Design the cover of an electrical box that rides on a robot's forearm in oil mist and dust.

- The box is 270 x 175 mm outside, with 1.5 mm walls and an open top. Heights below are from its rim.
- A foam strip, 10 wide and 4 thick, seals on the rim and should be squeezed to 3 mm.
- Four M4 threads are in the long walls, 80 mm either side of the middle and 7.5 mm below the rim.
- On one end wall a fitting's collar reaches up to 18.5 mm below the rim.
- Beside one long wall a moving part passes at 10.5 mm. Screw heads take 3.1 mm.
- Protection IP54; taken off for service with a screwdriver.
- Needed: 200 a year.

Oil runs down, so the lid goes over the outside of the box like a shoebox lid, and drips leave from its edge below the joint. It is 1.5 mm DC01, laser cut, with four sides folded down.

Inside it measures 270.6 x 175.6, which is 0.3 mm of play on each side for paint and folding error. The sides are 18 mm deep from the top face. With 3 mm of squeezed foam and the sheet above the rim, they reach 13.5 mm below it. That takes in the screws, whose centres lie 6 mm above the edge, and ends 5 mm above the fitting's collar.

The screw holes are 4.5 mm, 12 mm below the top face, so pressing the lid down to 3 mm of foam lines them up. Over the long wall, lid and screw heads stand out 4.9 mm of the 10.5 allowed. The sides meet at the corners, to 0.2 mm, but only from the height of the rim down. Above that the folds leave a relief at each corner, 3 x 3 mm in the top and 4.5 mm deep. It lies right over the corner of the rim. Left open, it would bare the foam there with nothing to press it down, and the lid would miss IP54. So the four reliefs and seams are welded tight and dressed flush inside and out; inside, a bead would foul the box, which has only 0.3 mm of play. Then the lid is powder coated. The program leaves out the weld metal, so its corners still look open.

The part in build123d (millimetres):

```python
"""Box lid."""

from typing import NamedTuple
from build123d import *

CLEAR = {3: 3.4, 4: 4.5, 5: 5.5, 6: 6.6, 8: 9, 10: 11, 12: 13.5, 16: 17.5}
MIN = (Align.CENTER, Align.CENTER, Align.MIN)
SHEET, BEND_R = 1.5, 1.5


class Pan(NamedTuple):
    """A sheet with four sides folded up; its outer face is z = 0.
    holes: (x, y, d); windows: (x, y, a, b); wall_holes: (the side's bearing in degrees, place along it, height, d); closed: the corners meet."""
    a: float
    b: float
    height: float
    holes: list = []
    windows: list = []
    wall_holes: list = []
    closed: bool = False

    def sides(self):
        """Bearing, distance from the middle, flat length of the bend, and how far the side reaches past that at each end."""
        edge = BEND_R + SHEET
        return [(turn, (self.b if turn % 180 else self.a) / 2, (self.a if turn % 180 else self.b) - 2 * edge, self.closed * (edge if turn % 180 else BEND_R - 0.2)) for turn in (0, 90, 180, 270)]


FLANGE_H = 18
FOLD_PLAY = 0.6
BOX_A = 270
BOX_B = 175
LID_SCREW_X = 80
LID_SCREW_DROP = 12
LID_SCREWS = [(turn, way * LID_SCREW_X) for turn in (90, 270) for way in (-1, 1)]
# The lid's four corner seams and their reliefs are welded tight and dressed flush before it is coated; the beads are not drawn
BOX_LID = Pan(BOX_A + 2 * SHEET + FOLD_PLAY, BOX_B + 2 * SHEET + FOLD_PLAY, FLANGE_H, wall_holes=[(turn, along, LID_SCREW_DROP, CLEAR[4]) for turn, along in LID_SCREWS], closed=True)
size = BOX_LID

edge = BEND_R + SHEET
with BuildPart() as sheet:
    Box(size.a - 2 * edge, size.b - 2 * edge, SHEET, align=MIN)
    for turn, reach, length, ear in size.sides():
        with BuildSketch(Plane.XZ.rotated((0, 0, turn))):
            with BuildLine():
                Polyline((reach, edge), (reach, size.height), (reach - SHEET, size.height), (reach - SHEET, edge))
                RadiusArc((reach - SHEET, edge), (reach - edge, SHEET), BEND_R)
                Line((reach - edge, SHEET), (reach - edge, 0))
                RadiusArc((reach - edge, 0), (reach, edge), -edge)
            make_face()
        extrude(amount=length / 2, both=True)
        if ear:
            with Locations(Rot(0, 0, turn) * Pos(reach, 0, size.height)):
                Box(SHEET, length + 2 * ear, size.height - edge - SHEET, align=(Align.MAX, Align.CENTER, Align.MAX))
        for side_turn, along, height, d in size.wall_holes:
            if side_turn == turn:
                with Locations(Rot(0, 0, turn) * Pos(reach, along, height) * Rot(0, 90, 0)):
                    Cylinder(d / 2, 3 * SHEET, mode=Mode.SUBTRACT)
    for x, y, d in size.holes:
        with Locations((x, y)):
            Cylinder(d / 2, 3 * SHEET, mode=Mode.SUBTRACT)
    for x, y, a, b in size.windows:
        with Locations((x, y)):
            Box(a, b, 3 * SHEET, mode=Mode.SUBTRACT)

result = sheet.part
```
